The control gear of one packer goes on a single plate, wired on the bench and then lifted into the cabinet. Any unit must come off from the front with the plate in place. Datum: the cabinet's centre line, x, and the floor, z.

Behind the plate, four channels have M6 threads at x = ±100 and ±290, at z = 445, 940, 1,287 and 1,755. They are welded in and may stray by 1 mm.

On the front, with M5 screws:
- three rails at z = 520, 1,440 and 1,660, screws at x = ±295
- seven drives from x = −270, every 90 mm, z = 980 and 1,260
- three inverters from x = −260, every 110 mm, z = 680 and 880
- a filter at x = 110, z = 660 and 900

Wiring duct reaches x = 370. The gear weighs about 33 kg and needs a bare, conducting surface. The door opening is 780 × 1,434 mm. 20 a year.

Gear must come off from the front while the plate stays in, so every M5 screw needs a fixed thread. I press 28 clinch nuts into the back of a flat sheet; tapped holes in a sheet this thin would hold only three turns.

The sheet is galvanised DX51D, 2.5 mm thick and laser cut. Zinc resists rust without paint, so the drives and rails earth themselves on it. The four channels hold it at sixteen points, two rows of them close under and over the heavy drives, so it needs no folded edges.

It measures 740 × 1,380 mm. That reaches the outer edge of the duct and passes the door opening with 20 mm at each side and 27 mm at top and bottom. The sixteen fixing holes are 8 mm for M6 screws, which takes up the channels' welding error.

CAD program (build123d, mm):

```python
"""Mounting plate, drawn lying on its back: x is the brief's x, y is the brief's height z above the floor, and the nuts go into the back, at z = 0."""

from collections import namedtuple
from functools import cache
from build123d import *

X, Y, Z = Vector(1, 0, 0), Vector(0, 1, 0), Vector(0, 0, 1)
CUT = Mode.SUBTRACT
FROM_BASE = (Align.CENTER, Align.CENTER, Align.MIN)
PITCH = {3: 0.5, 4: 0.7, 5: 0.8, 6: 1, 8: 1.25, 10: 1.5, 12: 1.75, 14: 1.5, 16: 1.5, 20: 2.5, 22: 1.5}
LOOSE = {5: 7, 6: 8}  # holes over welded or folded members, which stray by up to 1
PRESS_NUT = {5: (6.4, 8.7, 2), 6: (8.7, 11, 4)}  # hole, body, height
SKETCH_PLANE = {"X": (Plane.YZ, X), "Y": (Plane.XZ, Y), "Z": (Plane.XY, Z)}
Holes = namedtuple("Holes", "kind d points along depth blind fine", defaults=(False, 0))  # kind: drill, tap or ream; fine: a fine pitch
Plate = namedtuple("Plate", "points t holes windows", defaults=((), ()))


def corners(a, b):
    return [(-a, -b), (a, -b), (a, b), (-a, b)]


def outline(points):
    """A flat face through (u, v) or (u, v, corner radius)."""
    flat = [p[:2] for p in points]
    if sum(a[0] * b[1] - a[1] * b[0] for a, b in zip(flat, flat[1:] + flat[:1])) < 0:
        flat.reverse()
    with BuildSketch() as face:
        Polygon(*flat, align=None)
        for u, v, radius in (p for p in points if len(p) == 3):
            fillet(face.vertices().sort_by_distance((u, v, 0))[0], radius)
    return face.sketch


def prism(face, axis, lo, hi, mode=Mode.ADD):
    """Extrudes a face along an axis. It is drawn in (y, z) for X, (x, z) for Y and (x, y) for Z."""
    plane, way = SKETCH_PLANE[axis]
    extrude(Pos(way * lo) * (plane * face), amount=hi - lo, dir=way, mode=mode)


def boss(d, starts, along, length, mode=Mode.ADD):
    """Cylinders from one start point, or from a list of them."""
    with Locations(*[Plane(p, z_dir=along).location for p in (starts if isinstance(starts, list) else [starts])]):
        Cylinder(d / 2, length, align=FROM_BASE, mode=mode)


def bore(*groups):
    """Sinks holes. A blind thread has its core hole three pitches deeper."""
    for h in groups:
        boss(h.d, list(h.points), h.along, h.depth, CUT)
        if h.kind == "tap" and h.blind:
            boss(round(h.d - PITCH[h.d], 1), list(h.points), h.along, h.depth + 3 * PITCH[h.d], CUT)


def cut_flat(plate):
    """A flat piece that lies on z = 0, with its holes."""
    with BuildPart() as piece:
        prism(outline(plate.points), "Z", 0, plate.t)
        for window in plate.windows:
            prism(outline(window), "Z", 0, plate.t, CUT)
        bore(*plate.holes)
    return piece.part


def through(kind, d, points, t):
    """Holes down through a flat piece."""
    return Holes(kind, d, [(u, v, t) for u, v in points], -Z, t)


def for_nuts(d, points, t):
    """Holes for self-clinching nuts under a flat piece."""
    return through("drill", PRESS_NUT[d][0], points, t)


PLATE_BEARER_Z = (445, 940, 1287, 1755)
PLATE_FIXING_X = (-290, -100, 100, 290)
PLATE_FIXINGS = [(x, z) for z in PLATE_BEARER_Z for x in PLATE_FIXING_X]
DIN_RAIL_Z = (1660, 1440, 520)
DIN_SCREW_X = (-295, 295)
PLATE_UNITS = {
    "Servo drive": (70, 260, 230, [(-270 + 90 * k, 1120) for k in range(7)]),
    "Inverter": (80, 180, 150, [(-260 + 110 * k, 780) for k in range(3)]),
    "Mains filter": (60, 220, 90, [(110, 780)]),
}


def unit_screws(name):
    _, height, _, places = PLATE_UNITS[name]
    return [(x, z + s * (height / 2 + 10)) for x, z in places for s in (-1, 1)]


PLATE_T = 2.5
GEAR_NUTS = for_nuts(5, [(x, z) for x in DIN_SCREW_X for z in DIN_RAIL_Z] + [p for name in PLATE_UNITS for p in unit_screws(name)], PLATE_T)
MOUNTING_PLATE = Plate([(x, 1100 + z, 5) for x, z in corners(370, 690)], PLATE_T, [through("drill", LOOSE[6], PLATE_FIXINGS, PLATE_T), GEAR_NUTS])


@cache
def make_mounting_plate():
    return cut_flat(MOUNTING_PLATE)


result = make_mounting_plate()
```
